Each arm of a quadcopter is a 35 mm tube held at its root by two split clamps. Please design the upper half; we need 400 a year.

Take the tube's axis as datum. The lower half is 52 mm wide and 8 mm long along the tube. Its top face lies 0.3 mm below the axis, with M3 threads 9 mm deep at 22 mm to either side. A 2 mm plate lies flat on top of your part, its underside 22 mm above the axis, with 3.4 mm holes at 14 mm to either side. That plate goes on after the arm is clamped and covers everything but its own holes, so nothing may stand above 22 mm.

At full thrust the tube pushes up on the outer clamp with 1.36 kN.

The clamp must close on the tube by itself and then carry the plate, so it gets two separate pairs of screws. I mill it from 6061: 52 wide, 8 long, from 0.3 to 22 mm above the axis. With the lower half that leaves a 0.6 mm gap, so the screws squeeze the tube and not each other's faces.

The closing screws pass 3.4 mm holes at ±22. Counterbores 6 mm across and 10 deep sink their heads, and an M3 x 20 then reaches 7.7 mm into the lower thread. The plate's M3 threads at ±14 are 7 deep; their drill holes end about 1 mm from the bore, so they can't go deeper.

The crown over the tube is 4.5 mm thick. The plate screwed across it helps to stiffen it, but I would pull-test a pair before release: it must not stay bent after 1.4 kN, nor break at 2.1 kN, about one and a half times the push at full thrust.

The model, in CadQuery:

```python
"""Upper clamp."""

import math
import cadquery as cq


def tan(degrees):
    return math.tan(math.radians(degrees))


PITCH = {3: 0.5, 4: 0.7, 5: 0.8, 6: 1}
TAP_DRILL = {3: 2.5, 4: 3.3, 5: 4.2}
CLEAR = {3: 3.4, 4: 4.5, 5: 5.5}
RUN_OUT, DRILL_ANGLE = 3, 140  # pitches drilled past a blind thread; the drills' point
ARM_Z = 480
TUBE_D = 35
TOP_Z = 502
CLAMP_W = 52
CLAMP_T = 8
CLAMP_GAP = 0.6
CLAMP_BOLT_Y = 22
CLAMP_SINK_D, CLAMP_SINK, CLAMP_TOP_Y, CLAMP_TOP_THREAD = 6, 10, 14, 7  # each clamp closes with its own screws, and carries the top plate on two more


def tapped(size, depth, at):
    """A blind thread, with the tap drill's run-out and point."""
    drilled, r = depth + RUN_OUT * PITCH[size], TAP_DRILL[size] / 2
    return (
        cq.Workplane("XZ", origin=at)
        .polyline([
            (0, 0),
            (size / 2, 0),
            (size / 2, -depth),
            (r, -depth),
            (r, -drilled),
            (0, -drilled - r / tan(DRILL_ANGLE / 2)),
        ])
        .close()
        .revolve(360, (0, 0), (0, 1))
    )


foot, top = CLAMP_GAP / 2, TOP_Z - ARM_Z
clamp = (
    cq.Workplane("XY", origin=(0, 0, foot))
    .box(CLAMP_T, CLAMP_W, top - foot, centered=(True, True, False))
    .edges("|X and >Z")
    .fillet(1)
    .cut(cq.Workplane("YZ").circle(TUBE_D / 2).extrude(CLAMP_T, both=True))
    .faces(">Z")
    .workplane(origin=(0, 0, top))
    .pushPoints([(0, CLAMP_BOLT_Y), (0, -CLAMP_BOLT_Y)])
    .cboreHole(CLEAR[3], CLAMP_SINK_D, CLAMP_SINK)
)
for s in (1, -1):
    clamp = clamp.cut(tapped(3, CLAMP_TOP_THREAD, (0, s * CLAMP_TOP_Y, top)))

result = clamp
```
